Four tie rods hold an air cylinder together, and each needs a nut that disappears into the aluminium end cap.
- Rod: M6 x 1, its end 7 mm above the floor of the seat.
- Seat: a round hole of 9.5 mm, 12 mm deep, with a 6.4 mm hole for the rod in its floor.
- The cap's edges are only 6 and 7 mm from the rod's axis, so the seat can't be made wider.
- The nut may not stand out of the seat, and must be tightened from behind.
- Clamping force: about 2.5 kN from 3 Nm; air adds 0.3 kN.
- The floor is 6061-T6.
- 4,800 a year, four to a cylinder.

A standard M6 nut is about 11 mm across its corners and doesn't enter a 9.5 mm hole, let alone with a spanner round it. A round sleeve with a socket in its end does. It is 9 mm across and 12 mm long, so it ends flush with the cap.

The socket is 6 mm across flats and 4 mm deep, for a common hexagon key. Below it are 8 mm of thread, of which the rod fills 7 mm, more than its own diameter, and the key never meets the rod's end.

The sleeve bears on a ring between 6.4 and 8.4 mm: with the air's share, 2,800 / 23.2 = 121 MPa, well below the yield of 6061-T6. The load is low, so free-cutting steel will do. It turns and taps quickly from bar, and the socket is broached. Blackening gives light protection.

The part in build123d (millimetres):

```python
"""Sleeve nut."""

from build123d import *

SMALL_EDGE = 0.3
TIE_D = 6
SLEEVE_D = 9
SLEEVE_L = 12
SLEEVE_AF = 6.05
SLEEVE_SOCKET = 4
UP = (Align.CENTER, Align.CENTER, Align.MIN)

with BuildPart() as part:
    Cylinder(SLEEVE_D / 2, SLEEVE_L, align=UP)
    chamfer(part.edges().filter_by(GeomType.CIRCLE), SMALL_EDGE)
    Hole(TIE_D / 2)
    with BuildSketch(Plane.XY.offset(SLEEVE_L)):
        RegularPolygon(SLEEVE_AF / 2, 6, major_radius=False)
    extrude(amount=-SLEEVE_SOCKET, mode=Mode.SUBTRACT)

result = part.part
```
